- Shuts a greased gear room off from the open slot in which a robot's torch cable swings.
- Datum: where the tool axis meets the slot's floor; x left, y up, z forward.
- Slot: floor at z 0, right wall at x −17, left wall at x 45, open to the rear, above and below. The floor ends at y ±41, the right wall 44 mm from y 0, z −15.
- Two Ø54 openings meet in the corner: in the floor round the datum, in the wall round y 0, z −15.
- Floor: M3 threads at (−3, ±32) and (29, ±17).
- Wall: M3 screws come through from behind at (y, z) = (±31.4, −23.4) and (0, −47.5), and stand out 4 mm.
- A cable tube, Ø28.05, is pressed in on the tool axis from the front.
- The gears need filling with grease and venting from the slot.
- The Ø20 cable must keep as much room as possible.
- 300 a year.

The openings meet in a corner, and two flat lids would leave a joint there for grease to creep through. One angle-shaped piece closes both. It is milled from a 6061-T6 block, with the two sealing faces cut first so that they are square to each other, and set on flange sealant.

The floor plate is 8 mm thick to hold the pressed tube and two M6 grease plugs. The plugs stand 21 mm from the axis, 4 mm clear of the tube's seat.

The wall is only 4.5 mm, since it takes room from the cable. That is still enough for the M3 screws' 4 mm of thread. Its outline is a disc of 36 mm radius, cut off at the slot's floor; the plate also reaches 36 mm. Both leave a 9 mm land round the 54 mm openings.

Tumbling rounds the edges that the cable brushes, and anodising hardens them.

The model, in OpenSCAD:

```openscad
// Cable guide. An angle that covers the two openings of the gear room.

$fn = 96;
eps = 0.01;

LEAD = 0.5;  // lead-in chamfer

SLOT_RIGHT = -17;
SLOT_FLOOR = 15;
GUIDE_FLOOR = 8;
GUIDE_WALL = 4.5;
GUIDE_R = 36;
GUIDE_LEFT = 36;
GUIDE_RIGHT = SLOT_RIGHT;

GUIDE_BOLTS = [for (k = [-1, 1], p = [[-3, 32], [29, 17]]) [p[0], p[1] * k]];
GUIDE_BOLT_CLEAR = 3.4;
GUIDE_WALL_BOLTS = [105, 180, 255];  // angles around the wall's centre
GUIDE_WALL_BOLT_R = 32.5;
GUIDE_WALL_BOLT_M = 3;
J6_PLUGS = [-60, 60];  // angles around the guide tube
J6_PLUG_R = 21;
J6_PLUG_M = 6;
GUIDE_TUBE_D = 28;

module wall() {
    translate([GUIDE_RIGHT, 0, 0])
        rotate([90, 0, 90])
            linear_extrude(GUIDE_WALL)
                difference() {
                    translate([0, -SLOT_FLOOR])
                        circle(GUIDE_R, $fn = 192);
                    translate([-GUIDE_R - 1, 0])
                        square([2 * GUIDE_R + 2, GUIDE_R]);
                }
}

module floor_plate() {
    translate([GUIDE_RIGHT + GUIDE_WALL, -GUIDE_R, -GUIDE_FLOOR])
        cube([GUIDE_LEFT - GUIDE_RIGHT - GUIDE_WALL, 2 * GUIDE_R, GUIDE_FLOOR]);
}

// The bore runs a little below the floor and into the wall.
module guide_tube_bore() {
    r = GUIDE_TUBE_D / 2;
    depth = GUIDE_FLOOR + 0.5;
    rotate_extrude()
        polygon([
            [0, -depth], [r, -depth], [r, -LEAD],
            [r + LEAD, 0], [r + LEAD, eps], [0, eps]
        ]);
}

module floor_hole(d) {
    translate([0, 0, -GUIDE_FLOOR - 1])
        cylinder(d = d, h = GUIDE_FLOOR + 2);
}

module guide_wall_screws() {
    for (a = GUIDE_WALL_BOLTS)
        translate([GUIDE_RIGHT - 1,
                   GUIDE_WALL_BOLT_R * sin(a),
                   GUIDE_WALL_BOLT_R * cos(a) - SLOT_FLOOR])
            rotate([0, 90, 0])
                cylinder(d = GUIDE_WALL_BOLT_M, h = GUIDE_WALL + 2);
}

difference() {
    union() {
        wall();
        floor_plate();
    }
    guide_tube_bore();
    // cable guide screws
    for (p = GUIDE_BOLTS)
        translate(p) floor_hole(GUIDE_BOLT_CLEAR);
    guide_wall_screws();
    // grease plugs
    for (a = J6_PLUGS)
        translate(J6_PLUG_R * [cos(a), sin(a)]) floor_hole(J6_PLUG_M);
}
```
